Design the plate that parts a flameproof transformer tank from its 6 kV cable box; 300 a year.

Positions are from the plate's middle, seen from the box. The plate lies flush in a flange rebate 20 mm deep with an 8 mm ledge behind. The rebate is an octagon 680 wide and 920 high, its corners cut by 106 across and 96 down.

Upright ribs 20 mm thick back the plate at ±217. Cross beams 15 mm thick back it at heights −350, −92 and +350. The box's walls stand opposite the ribs, above −98, and the upper two beams.

Three bushings with M60 × 2 threads enter at height 210, at 0 and ±120. A control feed-through with the same thread enters at height 75. All four have a 4 mm thread relief under the head, which lies within the plate. A terminal strip needs M4 threads at height 10, 113 and 167 to the right; its guard needs them at height 132, 35 left and 165 right.

The water test is 1.5 MPa. No hole may let flame through, and all seams must be tight.

Pressure on the fields between the ribs governs this plate. The largest field is 414 × 427 mm clear. Taken as a square clamped at its edges, it sees 0.31 × 1.5 × (414 / 20)² = 199 MPa at 20 mm thick. S355 carries that with a reserve for the bending of the whole cover, and 20 mm also fills the rebate.

The outline is laser cut, 677 × 917 mm, which leaves a root gap of 1.5 mm all round. The outer edge has a 10 mm bevel. It gives a deep seam that ends flush with the flange, while a fillet along the ledge closes the inside.

The four M60 × 2 threads go right through, so each bushing has eight turns in the plate. The threads serve as flame joints. Between neighbouring bushing holes half the steel remains, which makes at most 0.14 × 1.5 × 20.7² × 2 = 180 MPa.

The M4 holes are blind and 14 mm deep. The 6 mm left behind them keeps the partition whole, so small screws need no flame joint of their own.

The part in CadQuery (millimetres):

```python
"""HV cover."""

import cadquery as cq

FLANGE_W = 824
SIDE_RIM = 68
ROOT_GAP = 1.5  # round a cover's plate
COVER_T, COVER_H, COVER_INSET, COVER_CORNER = 20, 920, 4, (106, 96)  # the plate within the cover's flange, whose opening lies inside the tank's
COVER_BEVEL = 10
SLEEVE_M = 60
HV_PITCH, HV_Z, LV_PITCH, LV_Z = 120, 210, 100, 175
HV_BUSHINGS = [(k * HV_PITCH, HV_Z) for k in (-1, 0, 1)]
FEED_AT = (0, LV_Z - LV_PITCH)
TERMINALS_AT = (140, 10)
TERMINAL_SCREWS = 54
TERMINAL_TAP = 14
GUARD_AT = (65, 120)
GUARD_SCREWS = (200, 12)
COVER_W = FLANGE_W - 2 * (SIDE_RIM + COVER_INSET)


def centred(count, pitch):
    return [(k - (count - 1) / 2) * pitch for k in range(count)]


TERMINAL_HOLES = [(TERMINALS_AT[0] + x, TERMINALS_AT[1]) for x in centred(2, TERMINAL_SCREWS)]
GUARD_HOLES = [(x, GUARD_SCREWS[1]) for x in centred(2, GUARD_SCREWS[0])]
GUARD_TAPS = [(GUARD_AT[0] + x, GUARD_AT[1] + y) for x, y in GUARD_HOLES]


def cover_opening(gap):
    """An octagon within the tank's opening, less this gap all round."""
    (across, down), side, top = COVER_CORNER, COVER_W / 2, COVER_H / 2
    half = [(side, down - top), (side, top - down), (side - across, top), (across - side, top)]
    return (
        cq.Workplane("XY")
        .polyline(half + [(-x, -y) for x, y in half])
        .close()
        .offset2D(-gap, "intersection")
    )


bushings = HV_BUSHINGS
screws = TERMINAL_HOLES + GUARD_TAPS

cover = (
    cover_opening(ROOT_GAP)
    .extrude(COVER_T)
    .faces(">Z")
    .edges()
    .chamfer(COVER_BEVEL)
    .faces(">Z")
    .workplane(origin=(0, 0, 0))
    .pushPoints(bushings + [FEED_AT])
    .hole(SLEEVE_M)  # tapped M60 x 2
    .faces(">Z")
    .workplane(origin=(0, 0, 0))
    .pushPoints(screws)
    .hole(4, TERMINAL_TAP)  # tapped M4, blind
)

result = cover
```
